- Turns a gripper piston's forward stroke into the closing of two jaws.
- Datum: the end face of the piston rod, x forward, y sideways. An M2.5 × 12 screw on the axis fixes the cam; the rod's thread is 5 mm deep and the head is 4.5 mm across.
- Each jaw has a hardened 2.5 mm pin, at x = 10, y = ±7 when open. As the cam goes 6 mm forward, each pin must move 3 mm inward.
- The jaws straddle the cam with a 5.2 mm fork.
- The body's pocket is 21 mm wide.
- At assembly the cam is already on the rod and can draw back 3 mm. The jaws, pins fitted, then slide in from the sides.
- Force: 82 N from the piston at 8 bar, after seal drag. Sliding contact, greased.
- One a gripper, 500 a year.

Two slots slope 3 in 6, or 26.6°, and are 2.6 mm wide for the 2.5 mm pins. That play costs each jaw about 0.1 mm of its travel. With a friction of 0.15 each flank presses its pin with 41/(sin 26.6° + 0.15·cos 26.6°) = 70 N.

Assembly decides their shape: the slots run out of the front. With the cam drawn back 3 mm, the pins stand at x = 13 and pass the 11.5 mm long cam with 0.25 mm to spare.

Open slots leave the outer flanks as prongs. At 70 N they see roughly 20 MPa, so wear counts, not strength. I mill the cam from wear plate sold at 450 HB, which needs no hardening afterwards and so cannot warp. It is then blackened.

The cam is 20 mm wide and 5 mm thick, with 0.2 mm of play in the fork. A notch 3 mm deep sinks the screw's head and leaves 3.5 mm of thread in the rod.

The model, in OpenSCAD:

```openscad
// Cam.

$fn = 96;

CLEARANCE = 2.9;  // for an M2.5 screw
EDGE = 0.3;
GRIP_STROKE = 6;
JAW_STROKE = 3;
CAM_L = 11.5;
CAM_W = 20;
CAM_T = 5;
CAM_R = 0.5;
CAM_NOTCH = [3, 5];  // for the screw's head: deep, wide
CAM_SLOT = [10, 7];  // X and Y of a pin with the jaws open
CAM_SLOT_W = 2.6;
CAM_OVERRUN = 0.3;
eps = 0.01;

// Pushed out by its stroke, the cam moves each pin in by the jaw's stroke. The slots run on out of its front.
module cam_slots() {
    reach = norm([GRIP_STROKE, JAW_STROKE]) + CAM_OVERRUN;
    for (side = [0, 1])
        mirror([0, side])
            translate(CAM_SLOT)
                rotate(atan2(JAW_STROKE, GRIP_STROKE))
                    hull()
                        for (x = [-reach, reach])
                            translate([x, 0])
                                circle(d = CAM_SLOT_W);
}

module cam_outline(inset = 0) {
    translate([CAM_L / 2, 0])
        offset(r = CAM_R - inset)
            square([CAM_L - 2 * CAM_R, CAM_W - 2 * CAM_R], center = true);
}

module cam_body() {
    hull() {
        linear_extrude(CAM_T - 2 * EDGE, center = true)
            cam_outline();
        linear_extrude(CAM_T, center = true)
            cam_outline(EDGE);
    }
}

module cam() {
    difference() {
        cam_body();

        linear_extrude(CAM_T + 2 * eps, center = true)
            cam_slots();

        translate([CAM_L - CAM_NOTCH[0], -CAM_NOTCH[1] / 2, -CAM_T / 2 - eps])
            cube([CAM_NOTCH[0] + eps, CAM_NOTCH[1], CAM_T + 2 * eps]);

        translate([-eps, 0, 0])
            rotate([0, 90, 0])
                cylinder(d = CLEARANCE, h = CAM_L + 2 * eps);
    }
}

cam();
```
